- Carries one side of a robot's tilting head in a small ball bearing.
- Datum: the outer face of the head's steel bracket, on the tilt axis, counted outward.
- Bearing: 6 mm bore, inner ring 8.2 mm outside, occupying 1 to 6 mm from the datum. It sits in a fixed cheek and is put on this part at the bench.
- An M3 screw runs along the axis through this part and a 3.4 mm hole in the bracket, into the servo behind. It clamps this part to the bracket.
- Radial load: up to 650 N, if the head's stop on this side takes a leaning guest alone.
- Only the bearing's inner ring may be touched.
- The bearing must not creep on its seat.
- Indoors; 2,000 a year.

The bush is a headed sleeve: a 6 mm shank 6 mm long, a head 8 mm across and 1.5 mm thick, a 4.5 mm spigot 1.8 mm long at the other end, and a 3.2 mm bore for the screw.

The shank is turned to 6.004 mm, so that the bearing presses on and does not creep. The 8 mm head holds the bearing from outside and stays within its 8.2 mm inner ring. The shank runs 1 mm past the bearing to the bracket, so the screw clamps the bush and puts no side load on the balls.

The bearing's middle is 3.5 mm from the bracket. At 650 N the sleeve bends with 2,275 N mm at its foot, where the M3 screw clamps it with about 2,000 N. Friction at 0.15 holds only 300 N of the 650; beyond that, a bush that just stood against the bracket would slide sideways and bend the screw. So a 4.48 mm spigot enters the 2 mm bracket, and can carry the whole load at 650 / 7.7 = 84 MPa in shear. The bracket's designer is asked to open the 3.4 mm hole to 4.5 mm, reamed H7. The screw has only 0.1 mm of room round it in the bush, so the bracket is screwed to the servo with a spare bush and its screw in place. The shank's last 0.8 mm is 5.95 mm across, to lead the bearing on, and ends in a square shoulder. The shoulder's pressed side carries 2,275 / 13.9 + 2,000 / 11.9 = 332 MPa, which the bracket's S355 steel bears, and 303 stainless only as cold-drawn bar, at about 400 MPa; annealed, it yields at about 240. A 0.3 mm chamfer in place of this lead would leave 5.4 mm, and 2,275 / 8.0 + 2,000 / 7.0 = 570 MPa. It is turned and parted off cold-drawn bar in one setting and needs no plating, which would upset the fit.

CAD program (OpenSCAD, mm):

```openscad
// Pivot bush. z runs inward from the outer face of its head; the bracket's face, the brief's datum, lies at z = 7.5.

$fn = 96;

TILT_BEARING = [6, 8.2, 13, 5];
PIVOT_BORE = 3.2;
PIVOT_SPIGOT = [4.48, 1.8];  // across and long: it carries the radial load into the bracket's reamed 4.5 mm hole
PIVOT_LEAD = [5.95, 0.8];  // across and long: the bearing slides over it to its seat

eps = 0.01;


function pivot_outline() =
    let (
        r = TILT_BEARING[0] / 2 + 0.002,
        spigot = PIVOT_SPIGOT[0] / 2,
        end = 7.5 + PIVOT_SPIGOT[1],
        lead = PIVOT_LEAD[0] / 2,
        seat = 7.5 - PIVOT_LEAD[1]
    )
    [[spigot - 0.2, end], [spigot, end - 0.2], [spigot, 7.5], [lead, 7.5], [lead, seat], [r, seat], [r, 1.5], [4, 1.5], [4, 0]];


module bush() {
    outline = pivot_outline();
    end = outline[0][1];
    difference() {
        rotate_extrude()
            polygon(concat([[0, end]], outline, [[0, 0]]));
        translate([0, 0, -eps])
            cylinder(h = end + 2 * eps, d = PIVOT_BORE);
    }
}

bush();
```
